We need 600 bearing housings a year, two for each hand-worked disconnector. Each holds a bronze bush for the 35 mm main shaft, which turns through 89 degrees a few times a month.

The bush is 39.06 mm outside and 16 mm long. Its inner 6 mm lies in a 39.2 mm hole in the frame's upright wall, which is 6 mm thick. The housing holds the rest, against the wall's outer face. The wall is flat over 63 mm round the shaft. Below, the frame's foot has its upper face 32 mm under the shaft's centre.

A collar 45 mm across turns with the shaft, 0.5 mm outside the bush's outer end, and may rub there when the shaft shifts endways.

The frame is welded round the shaft and painted before the bearings go in, so the housing has to slide on over the shaft's end. The shaft pushes sideways on a bearing with up to 1.3 kN.

The frame wall gives the bush only 6 mm of its 16 mm length, so a ring on the outside has to carry the other 10 mm. I turn it from thick-walled S235 tube, 10 mm thick, with a 39 mm bore that grips the bush by 0.06 mm. As a closed ring it slides on over the shaft's end, and the bush's inner end centres it in the wall.

With the full length in use, the shaft's pressure on the bush is 1300 / (35 x 16) = 2.3 MPa.

Three M4 screws hold the ring to the wall. The collar sweeps out to a radius of 22.5 mm, and the screw heads reach in to 21 mm, so they are countersunk flush. On a 51 mm circle the 9 mm countersinks leave 1.5 mm to the bore and 1 mm to the rim, half of it chamfered. That sets the outside at 62 mm, which still clears the foot by 1 mm.

The part in CadQuery (millimetres):

```python
"""Bearing housing."""

import cadquery as cq

housing_d, housing_thick, housing_circle, housing_screw_start, housing_thread, housing_sink = 62, 10, 51, 60, 4, 9
bush_d = 39
clear = {4: 4.5, 6: 6.6, 8: 9, 10: 11, 12: 13.5, 16: 17.5}

housing = (
    cq.Workplane("XY")
    .circle(housing_d / 2)
    .extrude(housing_thick)
    .faces(">Z")
    .edges()
    .chamfer(0.5)
    .faces(">Z")
    .workplane(origin=(0, 0, housing_thick))
    .hole(bush_d)
    .faces(">Z")
    .workplane(origin=(0, 0, housing_thick))
    .polarArray(housing_circle / 2, housing_screw_start, 360, 3)
    .cskHole(clear[housing_thread], housing_sink, 90)
)

result = housing
```
